- Closes the underside of a machine's drive space, so that no hand gets in from below. It must let spilt liquid out.
- It lies on a level base frame between two upright plates. Their inner faces are 386 mm apart and they are 533 mm long.
- The frame supports it at both ends, 25 mm wide at the rear and 18 mm at the front. Along the uprights the frame's edge is rounded and gives no seat.
- The lowest turning part passes 12 mm above the frame's top, to one side. Nothing moves within 70 mm of the middle of the floor.
- Between its members the frame is open below.
- It carries no load but its own weight and what drips on it: product, water, some grease.
- One per machine, 30 machines a year.

This is a cover, so thin sheet will do: DC01, 2 mm thick, laser-cut flat to 533 × 386 mm to fill the space between the uprights. It weighs 3.2 kg. The frame carries its ends, and its long edges are welded to the uprights, so it needs no folds to stiffen it. An upward fold would also eat into the 12 mm under the turning parts, of which this sheet leaves at least 10.

One hole of 10 mm in the middle is the drain. A fingertip reaches up to 20 mm through a round hole of that size (ISO 13857), and nothing moves within 70 mm of it, so the drain does not undo the guard. Under the lowest turning part the same hole would be a hazard.

A flat, level sheet does not drain properly: water stands on it about 3 mm deep, some 0.6 litres, and if welding bows it upward the hole becomes its highest point. So before it is welded in, the sheet is creased along two diagonals that cross at the hole, which lies 5 mm below the edges. Creases from the sheet's own corners would tilt its ends off the frame by up to 0.5 mm. The diagonals therefore start at the inner edges of the frame's seats, where a slight fold across the sheet lets each end lie flat. That gives a fall of 1 in 39 from the long edges and 1 in 49 from the seats, and takes no room from the turning parts. Welding then tends to bow the sheet further down, not up. If water still clings 3 mm deep round the hole and on the level ends, that is some 0.12 litres at most. Paint protects the sheet from the wet.

The model, in CadQuery:

```python
"""Floor sheet. Keeps hands out from below, and drains through one hole"""

import cadquery as cq

WING_X = -275
FRAME_Y = 193
FRAME = (-545, -12, 1110)
FLOOR_T = 2
FLOOR_FALL, FLOOR_SEATS = 5, (-520, -30)  # depth of the hole below the edges; inner edges of the frame's seats, with the hole midway

seats = (
    cq.Workplane("XY")
    .moveTo((FRAME[0] + FLOOR_SEATS[0]) / 2, 0)
    .rect(FLOOR_SEATS[0] - FRAME[0], 2 * FRAME_Y)
    .moveTo((FLOOR_SEATS[1] + FRAME[1]) / 2, 0)
    .rect(FRAME[1] - FLOOR_SEATS[1], 2 * FRAME_Y)
    .extrude(FLOOR_T)
)

# Between the seats, four panels fall to the hole; they meet in the diagonal creases
corners = [(FLOOR_SEATS[0], -FRAME_Y, 0), (FLOOR_SEATS[1], -FRAME_Y, 0), (FLOOR_SEATS[1], FRAME_Y, 0), (FLOOR_SEATS[0], FRAME_Y, 0)]
panels = [
    cq.Solid.extrudeLinear(
        cq.Face.makeFromWires(cq.Wire.makePolygon([a, b, (WING_X, 0, -FLOOR_FALL)], close=True)),
        cq.Vector(0, 0, FLOOR_T),
    )
    for a, b in zip(corners, corners[1:] + corners[:1])
]

hole = cq.Workplane("XY").moveTo(WING_X, 0).circle(10 / 2).extrude(-2 * FLOOR_FALL)

result = seats.union(cq.Workplane("XY").newObject(panels)).cut(hole)
```
